The bed of one table axis; two per robot, 800 a year. x from its middle, y from its front end, z up from the deck. Length 510.

- Rail, 15 wide, 410 long: x = -18, y = 49 to 459, underside z = 5, M3 every 40. It sees 6 N m of roll and must lie straight.
- Sensor on the same plane: y = 41, M3 19 apart, 12 mm lead hole between.
- Belt looped about x = 18, its runs at x = 6 and 30, lower edge z = 4.5. Its tensioner, 31 wide, stands on the deck up to y = 69.5; a 28 mm pulley turns at y = 471.
- Carriage: stay below z = 11 beyond x = ±40, and inside ±61.
- Deck: M5 from above at (-18, 10), (18, 260), (-18, 504); M5 from below at x = ±45, y = 90, 230, 410; 4 mm dowels at x = 45, y = 60, 440.
- Bumper blocks: M4 at x = -45, y = 18.5, 26.5, 481.5, 489.5.
- End plates: M4 at x = ±45, z = 5.5.

I extrude a shallow tray in 6063, 120 mm wide, so that floor, ledges and rail pad come in one section. At 800 a year the die is soon paid for.

An extruded face is not straight enough for the rail. The pad is therefore milled to 5 mm, with a 1.5 mm shoulder along one side that the rail is pushed against. The same set-up cuts the upright holes, which ties rail and dowels together. The shoulder is cut away under the sensor, so that it sits flat.

The floor is 3 mm thick and passes 1.5 mm under the belt. At both ends a notch, 32 mm wide and 72 long, lets tensioner and pulley through.

The ledges are 10 mm high, 1 mm below the carriage. They are solid from x = 40 to 50, where all the M4 and M5 threads lie, and hollow outside that. One dowel hole is round and the other a slot.

The part in CadQuery (millimetres):

```python
"""Y track."""

import math
import cadquery as cq

DECK_SCREW_Y = (10, 260, 504)
RAIL_PITCH = 40
RAIL_W, PAD_W, SHOULDER_H = 15, 25, 1.5  # each rail lies against a milled shoulder
SENSOR_PITCH = 19
SENSOR_REACH = 11
SENSOR_GAP = (-10, 6)
BUMPER_H = 10
OVERRUN = 0.5
TRACK_W = 120
TRACK_L = 510
TRACK_FLOOR, TRACK_LEDGE, TRACK_PORT, TRACK_INNER = 3, 10, (45, 5.5), 40
TRACK_SCREW_Y, TRACK_DOWEL_Y = (90, 230, 410), (60, 440)
Y_TRAVEL = 300
Y_HOME = 104
Y_RAIL_X, Y_PAD, Y_RAIL_L, Y_RAIL_Y = -18, 5, 410, Y_HOME + Y_TRAVEL / 2
Y_BELT_X = 18
TRACK_NOTCH_W, TRACK_NOTCH_L = 32, 72
BUFFER_SCREW_Y = (15, 23)
SADDLE_L = 104
Y_SENSOR_Y = Y_HOME - SADDLE_L / 2 - SENSOR_REACH
LEAD_HOLE = 12  # passes the sensor's plug
PITCH = {3: 0.5, 4: 0.7, 5: 0.8, 6: 1, 8: 1.25}
TAP_DRILL = {3: 2.5, 4: 3.3, 5: 4.2, 6: 5, 8: 6.8}
CLEARANCE = {3: 3.4, 4: 4.5, 5: 5.5, 6: 6.6, 8: 9}
DRILL_POINT = 118
LEAD_IN = 0.5
SMALL_DOWEL = 4
DOWEL_PLAY = 0.03
DOWEL_DRIFT = 0.5  # the second dowel of a long pair stands in a slot, which leaves it this much each way
SIDES = (-1, 1)


def row(length, pitch, middle=0):
    """The screw holes of a rail."""
    count = int((length - 10) // pitch) + 1
    return [middle + (k - (count - 1) / 2) * pitch for k in range(count)]


def tapped_blind(m, depth):
    """The room of a blind tapped hole that enters at the origin and runs along +y. It ends in the drill's point."""
    r = TAP_DRILL[m] / 2
    drilled = depth + 2.5 * PITCH[m]
    tip = drilled + r / math.tan(math.radians(DRILL_POINT / 2))
    return (
        cq.Workplane("XY")
        .polyline([(0, 0), (m / 2, 0), (m / 2, depth), (r, depth), (r, drilled), (0, tip)])
        .close()
        .revolve(360, (0, 0), (0, 1))
    )


def block(x0, x1, y0, y1, z0, z1):
    """A box between its faces."""
    return cq.Workplane("XY").box(x1 - x0, y1 - y0, z1 - z0, centered=False).translate((x0, y0, z0))


DECK_SCREWS_AT = list(zip((Y_RAIL_X, Y_BELT_X, Y_RAIL_X), DECK_SCREW_Y))  # one for each of the three cross members under the deck
Y_STOPS = [Y_RAIL_Y + side * ((Y_TRAVEL + SADDLE_L) / 2 + OVERRUN + BUMPER_H) for side in SIDES]  # the faces of the bumper blocks

# A tray with hollow ledges and a raised seat with a shoulder for the rail
pad_x = Y_RAIL_X - PAD_W / 2
track = (
    block(-TRACK_W / 2, TRACK_W / 2, 0, TRACK_L, 0, TRACK_LEDGE)
    .edges("|Y and >Z")
    .fillet(1)
    .cut(block(-TRACK_INNER, TRACK_INNER, 0, TRACK_L, TRACK_FLOOR, TRACK_LEDGE))
    .union(block(pad_x, pad_x + PAD_W, 0, TRACK_L, 0, Y_PAD))
    .union(block(pad_x, Y_RAIL_X - RAIL_W / 2, 0, TRACK_L, 0, Y_PAD + SHOULDER_H))
)
hollow = block(TRACK_PORT[0] + 5, TRACK_W / 2 - 2.5, 0, TRACK_L, 2.5, TRACK_LEDGE - 2.5)
track = track.cut(hollow).cut(hollow.mirror("YZ"))

# Room for the tensioner at the front and for the motor's pulley at the rear
notch = cq.Sketch().rect(TRACK_NOTCH_W, 2 * TRACK_NOTCH_L).vertices().fillet(6)
track = track.cut(
    cq.Workplane("XY")
    .pushPoints([(Y_BELT_X, 0), (Y_BELT_X, TRACK_L)])
    .placeSketch(notch)
    .extrude(TRACK_FLOOR)
)

# The sensor's gap in the shoulder
track = track.cut(block(pad_x, Y_RAIL_X, *[Y_SENSOR_Y + y for y in SENSOR_GAP], Y_PAD, Y_PAD + SHOULDER_H))

# Holes from above; the second dowel hole is a slot that points at the first
dowel_d = SMALL_DOWEL + DOWEL_PLAY
track = (
    track.copyWorkplane(cq.Workplane("XY", origin=(0, 0, TRACK_LEDGE)))
    .pushPoints([(Y_RAIL_X, y) for y in row(Y_RAIL_L, RAIL_PITCH, Y_RAIL_Y)])
    .hole(3)
    .pushPoints([(Y_RAIL_X + side * SENSOR_PITCH / 2, Y_SENSOR_Y) for side in SIDES])
    .hole(3)
    .pushPoints([(Y_RAIL_X, Y_SENSOR_Y)])
    .hole(LEAD_HOLE)
    .pushPoints(DECK_SCREWS_AT)
    .hole(CLEARANCE[5])
    .pushPoints([(-TRACK_PORT[0], face + side * y) for side, face in zip(SIDES, Y_STOPS) for y in BUFFER_SCREW_Y])
    .hole(4)
    .pushPoints([(side * TRACK_PORT[0], y) for side in SIDES for y in TRACK_SCREW_Y])
    .hole(5)
    .pushPoints([(TRACK_PORT[0], TRACK_DOWEL_Y[0])])
    .hole(dowel_d)
    .pushPoints([(TRACK_PORT[0], TRACK_DOWEL_Y[1])])
    .slot2D(2 * DOWEL_DRIFT + dowel_d, dowel_d, 90)
    .cutBlind(-TRACK_LEDGE)
)
for y in TRACK_DOWEL_Y:
    rim = cq.selectors.BoxSelector(
        (TRACK_PORT[0] - 4, y - 4, TRACK_LEDGE - 0.1), (TRACK_PORT[0] + 4, y + 4, TRACK_LEDGE + 0.1)
    )
    track = track.edges(rim).chamfer(LEAD_IN - DOWEL_PLAY / 2)

# Tapped holes in both ends
for side in SIDES:
    end_hole = tapped_blind(4, 12).translate((side * TRACK_PORT[0], 0, TRACK_PORT[1]))
    track = track.cut(end_hole).cut(end_hole.mirror("XZ", (0, TRACK_L / 2, 0)))

result = track
```
